A small hatch in a robot's side cover hides a battery switch and a charging socket. Design the piece behind the cover that the hatch closes against. Measure from the hatch's middle.

The cover is 2 mm sheet with an opening 205 x 72.5 mm; the hatch is 204 x 71 and 2 mm thick, and must lie flush. It turns on a level axis 19.5 mm below the middle and 4 mm behind its back. A push on the lower edge swings that edge inward and the top outward, to 90 degrees. A hinge at each side takes up 84 to 115 mm from the middle and 4 mm above and below the axis.

Two magnets, 8 mm in diameter and 3 thick, hold the hatch shut and go into your part. The switch and socket are 45 mm left and right of the middle, and a hand must reach both. Sixty robots a year, indoors.

The hatch needs a ledge at its top and sides, and nothing behind its lower edge. A flat 3 mm DC01 plate gives both. It is laser cut, spot welded inside the cover and painted with it. Since cover and hatch are both 2 mm thick, the hatch closes flush against it.

The outline is 254 x 97 mm, 24.5 mm past the opening at each side for the welds. The window is 168 x 61 mm, so switch and socket are both in reach. It leaves ledges of 18 mm at the sides and 5 at the top.

Below, a wider cut-out, 236 x 25 mm, joins the window. It clears both hinges by 2 mm or more and runs 3 mm past the hatch's lower edge, so that edge can swing in.

The magnets are glued into 8.2 mm holes in the side ledges, 93 mm out and 5 below the middle. As the plate is as thick as they are, they lie level with the hatch's back.

The model, in FreeCAD:

```python
"""Hatch frame, drawn from the hatch's middle with y downward; z = 0 lies on the cover's back."""

import FreeCAD as App
import Part
from FreeCAD import Vector

TRAY_T = 3
HATCH_W = 204
HATCH_H = 71
HATCH_MAGNETS = [(-93, 5), (93, 5)]
HINGE_AT = HATCH_H / 2 - 16


def span(u0, u1, v0, v1, r):
    """A rounded rectangle through the tray's thickness, by its edges."""
    box = Part.makeBox(u1 - u0, v1 - v0, TRAY_T, Vector(u0, v0, 0))
    corners = [e for e in box.Edges if e.BoundBox.ZLength > TRAY_T / 2]
    return box.makeFillet(r, corners)


def rounds(d, points):
    """Cutters for round holes."""
    return [Part.makeCylinder(d / 2, TRAY_T, Vector(x, y, 0)) for x, y in points]


def make_hatch_frame():
    w, h = HATCH_W + 50, HATCH_H + 26
    frame = span(-w / 2, w / 2, -h / 2, h / 2, 5)
    w, h = HATCH_W - 36, HATCH_H - 10
    frame = frame.cut(span(-w / 2, w / 2, -h / 2, h / 2, 4))
    frame = frame.cut(span(-HATCH_W / 2 - 16, HATCH_W / 2 + 16, HINGE_AT - 6, HATCH_H / 2 + 3, 2))  # a push under the hinges tips the hatch out
    for hole in rounds(8.2, HATCH_MAGNETS):
        frame = frame.cut(hole)
    return frame.removeSplitter()


result = make_hatch_frame()
Part.show(result)
```
